This slab hangs under a rope hoist and carries half of a lifting beam, with 112.5 kN in all. The datum is the middle of its top face.

Two upright plates on it, 640 mm long with outer faces 320 mm apart, take the lift. Two tubes, 114.3 mm in diameter, lie across it 405 mm to either side along its length, and each pulls down with 56 kN. Between the plates two sheaves, 240 mm in diameter, dip below the top face. Their axis runs lengthwise 78.6 mm up, and their rims lie 63 to 97 mm from the middle. The slab pitches by 3° each way about a cross axis 157.6 mm up, while the sheaves stay upright. They have up to 1.6 mm of play to either side across the slab. The 12 mm ropes must not leave the grooves. A cover below has six M16 screws, at 0 and ±103 mm across and ±128 mm along. Eight a year.

The slab is one piece of S355 plate, flame-cut to 320 × 924.3 mm. Its width matches the upright plates, and its ends are flush with the tubes.

A well of 196 × 220 mm goes right through for the sheaves. Its length comes from the pitching: at 3° the lowest point of a rim moves to 107.3 mm, and the well's end is at 110. Its width keeps the ropes in. Over the whole pitch and side play the long edges pass 1.4 to 10.2 mm from the sheaves' rims, less than the 12 mm of a rope. A flame cut through so thick a plate can stray by 2 mm, so the well's walls must be milled to size over their upper 50 mm; the sheaves dip 46 mm at most.

Beside the well 124 mm of width remains. The middle bends under 56 kN × 0.405 m = 22.7 kN m. At 152.4 mm thick the modulus is 480 cm³ and the stress 47 MPa, without counting the upright plates. That is more than strength asks, and the slab weighs about 300 kg. It is the first place to save mass.

The cover's M16 threads are 30 mm deep, from below.

CAD program (CadQuery, mm):

```python
"""Lift block. z = 0 is its underside; the datum, the middle of the top face, is at z = 152.4."""

import cadquery as cq

INCH = 25.4
T152 = 152.4
PITCH = {4: 0.7, 6: 1, 8: 1.25, 10: 1.5, 12: 1.75, 16: 2, 18: 1, 20: 2.5, 24: 3, 50: 1.5}
SHEAVE_WELL = (196, 220)
BLOCK_W = 320
COVER_BOLTS = (103, 256)
TRUNNION_Y = 405
TRUNNION_D = 4.5 * INCH
BLOCK_L = 2 * TRUNNION_Y + TRUNNION_D


def plate(w, h, t, corner):
    """A rectangular plate on z = 0."""
    return cq.Workplane("XY").rect(w, h).extrude(t).edges("|Z").fillet(corner)


def tap(d, depth):
    """A blind thread, with the tapping drill three pitches deeper."""
    pitch = PITCH[d]
    core, floor = (d - pitch) / 2, depth + 3 * pitch
    return (
        cq.Workplane("XZ")
        .polyline([(0, 0), (d / 2, 0), (d / 2, depth), (core, depth), (core, floor), (0, floor + 0.6 * core)])
        .close()
        .revolve(360, (0, 0), (0, 1))
    )


cover_bolts = cq.Workplane("XY").rarray(*COVER_BOLTS, 3, 2).eachpoint(tap(16, 30).val())

result = (
    plate(BLOCK_W, BLOCK_L, T152, 8)
    .cut(plate(*SHEAVE_WELL, T152, 6))  # its edges keep the ropes in the sheaves' grooves
    .cut(cover_bolts)
)
```
